One bolt clamps the cover of a hand-held cable cutter to its frame. From the front it passes through the 5 mm cover, a hardened spacer 7.5 mm long and the last 3.9 mm of the frame plate: 16.4 mm in all, through 6.2 mm holes. Two pins take the side loads; the bolt only clamps, and resists the blade's rim when that lifts against the cover.

An M6 nylon-insert lock nut, at most 7 mm high, goes on at the back. It drags as it turns, so the fitter must be able to hold the bolt still. The front rubs against hands and clothing and should be low and smooth, with nothing in it to collect dirt. Retaining clips on the neighbouring pins come within 12.5 mm of the bolt's axis. Annual need: 10,000.

With the front kept smooth, the bolt has to be held from the nut's side. Its tip stands 9 mm behind the frame, at least 2 mm past the nut, and has a screwdriver slot 1.2 mm wide and 1.5 mm deep that stays in reach while the nut is tightened.

The head is a low dome, 18 mm across and 2.4 mm high. It spreads the clamp over the cover and stays 3.5 mm clear of the nearest clip. The shank is a plain 6 mm through cover and spacer. The thread starts 2 mm inside the frame's back face, so the nut seats before it reaches the run-out.

The duty is light, so cold-heading steel 23MnB4 is enough: shank extruded, head upset, tip slotted with a saw, thread rolled, then blackened.

The part in OpenSCAD (millimetres):

```openscad
// Cover bolt, head up. z = 0: the frame plate's front face; its back face is at -PLATE.
//
// The spacer fills the gap and stands 1.7 mm deep in the plate.

$fn = 96;

PLATE = 5.6;  // 6 mm plate, ground on both faces
GAP = 5.8;
COVER = 5;
CONE = 0.6;
THREAD_D = 6;
DOME_D = 18;
DOME_H = 2.4;
NUT_ROOM = 9;
TIP_SLOT = [1.2, 1.5];

TOP = GAP + COVER;
END = -PLATE - NUT_ROOM;

// Dome: a rounded rim, then a shallow slope that runs smoothly into the flat top
UNDER_R = 0.3;
RIM_R = 0.8;
CROWN_R = 30;
RIM_Z = TOP + DOME_H - 0.4;
slope = atan2(0.4, DOME_D / 2 - DOME_D / 6);
rim = RIM_R * tan((90 - slope) / 2);  // corner to tangent point
crown = CROWN_R * tan(slope / 2);

eps = 0.01;

function arc(centre, r, start, end, steps) = [
    for (i = [0 : steps])
        let (a = start + (end - start) * i / steps)
        centre + r * [cos(a), sin(a)]
];

module bolt() {
    rotate_extrude()
        polygon(concat(
            [
                [0, END],
                [THREAD_D / 2 - CONE, END],
                [THREAD_D / 2, END + CONE],
                [THREAD_D / 2, TOP]
            ],
            arc([DOME_D / 2 - UNDER_R, TOP + UNDER_R], UNDER_R, -90, 0, 16),
            arc([DOME_D / 2 - RIM_R, RIM_Z - rim], RIM_R, 0, 90 - slope, 24),
            arc([DOME_D / 6 - crown, TOP + DOME_H - CROWN_R], CROWN_R, 90 - slope, 90, 8),
            [[0, TOP + DOME_H]]
        ));
}

// Slot across the tip
module tip_slot() {
    translate([-THREAD_D, -TIP_SLOT[0] / 2, END - eps])
        cube([2 * THREAD_D, TIP_SLOT[0], TIP_SLOT[1] + eps]);
}

difference() {
    bolt();
    tip_slot();
}
```
